A water pipe is needed for the lower body of a diffusion pump and the spout to its condenser. Heights are below the inlet face, radii from the axis, angles counter-clockwise from above.

It starts in a sleeve at radius 110.3, 250 degrees, height 236.9, and descends clockwise. The wall tapers to 159 mm across at 336 mm, then runs straight.

The spout, 47.6 mm across, leaves at 349 degrees, height 407.7, and must be cooled all round. It is pushed through this pipe later; the pipe itself goes on from below. The far end enters a sleeve at height 379, 138.5 mm out along the spout and 40.6 mm to its clockwise side. Both sleeves have 9.8 mm bore and 12.7 mm outside.

A flat 70 mm plate with a thermal cut-out rests on the pipe at 162 degrees, height 359. A stay meets the wall above the spout, at height 293. Water: 120 l/h, 6 bar. 300 a year.

This pipe first follows a round wall, then has to circle a spout that stands out from it. One length of 304L tube, 9.5 × 1.2 mm, does both, so there is no joint between them. It is rolled and bent, then brazed to wall and spout.

On the wall it makes 5.6 turns at 25 mm pitch. Two turns, at heights 343 and 368, lie under the cut-out's plate, so the plate touches the pipe at two places and follows its temperature. The stay passes between turns at 280 and 305.

The pipe leaves the wall 29 degrees before the spout and takes one turn round it at 28.7 mm radius. That turn moves 12 mm outward, so the 9.5 mm pipe passes its own start with nearly 2 mm to spare. Bends of 24 mm radius, 2.5 tube diameters, lead into the loop and on to the last sleeve.

At 6 bar the tube carries 0.6 × 7.1/(2 × 1.2) = 1.8 MPa.

CAD program (FreeCAD, mm):

```python
"""Lower coil."""

import FreeCAD as App
import Part
from FreeCAD import Vector
from math import acos, atan2, cos, degrees, radians, sin, sqrt, tan

WALL = 1.52
TUBE_WALL = 1.5
PLAY = 0.1
BELT_R, BOILER_D, CONE_BLEND = 122, 158.75, 50
BOILER_R = BOILER_D / 2 - TUBE_WALL
BELT_END, CONE_END = -160, -330
PIPE_D, PIPE_WALL, PIPE_BEND = 9.525, 1.2, 24
BRAZE = 0.08
COIL_PITCH = 25
COIL_Z = -73
COIL_AT = 90
LOWER_JOINT_AT = -110 - 6 * 360
SLEEVE_D = 12.7
STRAIGHT = 8
SPOUT_AT = -11
SPOUT_Z = -407.7
CAN_X = 160
CAN_D = 73.025
LEAVE_AT, SPOUT_PITCH, CROSSING_Y, CROSSING_L = 29, 12, -39, 20
EASE = 3  # a level leg eases into the pitch of its coil


def polar(r, angle, z=0):
    return Vector(r * cos(radians(angle)), r * sin(radians(angle)), z)


def lane(z):
    """Radius of the coil's centreline on the cone, the blend below it or the boiler."""
    gap = WALL + PIPE_D / 2 + BRAZE
    lean = atan2(BELT_R - BOILER_R, BELT_END - CONE_END)
    blend = CONE_BLEND - gap
    rise = z - CONE_END + CONE_BLEND * tan(lean / 2)  # above the blend's lower end
    if rise <= 0:
        return BOILER_R + gap
    if rise < blend * sin(lean):
        return BOILER_R + CONE_BLEND - sqrt(blend ** 2 - rise ** 2)
    return BOILER_R + gap / cos(lean) + (z - CONE_END) * tan(lean)


def on_body(angle):
    """Place and heading of the coil where it lies on the wall; it winds down as the angle falls."""
    def place(a):
        z = COIL_Z + COIL_PITCH * (a - COIL_AT) / 360
        return polar(lane(z), a, z)
    return place(angle), (place(angle - 1) - place(angle + 1)).normalize()


def along_body(start, end, step):
    count = round((start - end) / step)
    return [on_body(start + (end - start) * k / count) for k in range(count + 1)]


def line(p, q):
    return Part.LineSegment(p, q).toShape()


def tangent_arc(p, heading, q):
    """Arc from p to q that leaves p along the heading."""
    t, chord = Vector(heading).normalize(), q - p
    way = Vector(chord).normalize()
    middle = p + (t + way) * (chord.Length / (2 * (1 + t.dot(way))))
    return Part.Arc(p, middle, q).toShape()


def arcs(nodes):
    """Two tangent arcs from each (place, heading) to the next."""
    edges = []
    for (p, t), (q, u) in zip(nodes, nodes[1:]):
        chord, spread = q - p, 2 * (1 - t.dot(u))
        reach = (sqrt(chord.dot(t + u) ** 2 + spread * chord.dot(chord)) - chord.dot(t + u)) / spread
        middle = (p + q + (t - u) * reach) * 0.5
        edges += [tangent_arc(p, t, middle), tangent_arc(middle, q - u * reach - middle, q)]
    return edges


def bent(start, corner, end, radius=PIPE_BEND):
    t, u = (corner - start).normalize(), (end - corner).normalize()
    setback = radius * tan(t.getAngle(u) / 2)
    p, q = corner - t * setback, corner + u * setback
    return [line(start, p), tangent_arc(p, t, q), line(q, end)]


def eased(p, t, q, u):
    curve = Part.BSplineCurve()
    curve.interpolate(Points=[p, q], InitialTangent=t, FinalTangent=u)
    return curve.toShape()


def sleeved(angle, side=0):
    """Where the coil lifts off the wall to pass through a sleeve: its middle, or the straight's end on that side."""
    place, heading = on_body(angle)
    return place + polar((SLEEVE_D - PIPE_D) / 2 + PLAY, angle) + heading * (side * STRAIGHT), heading


def into_sleeve(angle, side):
    (place, heading), ends = sleeved(angle), sorted((side * PLAY, side * STRAIGHT))
    return line(*[place + heading * end for end in ends])


def backing_run():
    """From the wall once round the spout, and across towards the coil on the can, as far as the sleeve."""
    turn = App.Placement(Vector(), App.Rotation(Vector(0, 0, 1), SPOUT_AT))
    place, heading = (turn.inverse().multVec(v) for v in on_body(SPOUT_AT + LEAVE_AT - 12 * 360))
    x, radius = (BOILER_D + PIPE_D) / 2 + BRAZE, (CAN_D + PIPE_D) / 2 + BRAZE
    corner = place + heading * ((x - place.x) / heading.x)

    helix = Part.makeHelix(SPOUT_PITCH, SPOUT_PITCH, corner.z - SPOUT_Z)
    helix.Placement = App.Placement(Vector(x, 0, SPOUT_Z), App.Rotation(Vector(1, 0, 1), 180))
    helix = helix.Edges[0]
    loop = helix.Curve.toShape(helix.getParameterByLength(EASE), helix.getParameterByLength(helix.Length - EASE))
    first, last = loop.FirstParameter, loop.LastParameter

    reach = Vector(x + SPOUT_PITCH - CAN_X, CROSSING_Y, 0)
    start = 360 + degrees(atan2(reach.y, reach.x) + acos(radius / reach.Length))
    way = polar(1, start + 90)
    joint = Vector(CAN_X, 0, corner.z) + polar(radius, start) - way * CROSSING_L

    level = Vector(0, -1, 0)
    leg_end = Vector(x, EASE, corner.z)
    leg_start = Vector(x + SPOUT_PITCH, -EASE, corner.z)
    edges = [
        *bent(place, corner, leg_end),
        eased(leg_end, level, loop.valueAt(first), loop.tangentAt(first)),
        loop,
        eased(loop.valueAt(last), loop.tangentAt(last), leg_start, level),
        *bent(leg_start, Vector(x + SPOUT_PITCH, CROSSING_Y, corner.z), joint - way * PLAY),
    ]
    return [edge.transformed(turn.toMatrix()) for edge in edges]


def lower_coil_path():
    nodes = [sleeved(LOWER_JOINT_AT, 1), *along_body(LOWER_JOINT_AT - 45, SPOUT_AT + LEAVE_AT - 12 * 360, 120)]
    return [into_sleeve(LOWER_JOINT_AT, 1), *arcs(nodes), *backing_run()]


path = Part.Wire(lower_coil_path())
place, heading = sleeved(LOWER_JOINT_AT)


def swept(radius):
    profile = Part.Wire(Part.Circle(place + heading * PLAY, heading, radius).toShape())
    return path.makePipeShell([profile], True, False)


result = swept(PIPE_D / 2).cut(swept(PIPE_D / 2 - PIPE_WALL))
Part.show(result)
```
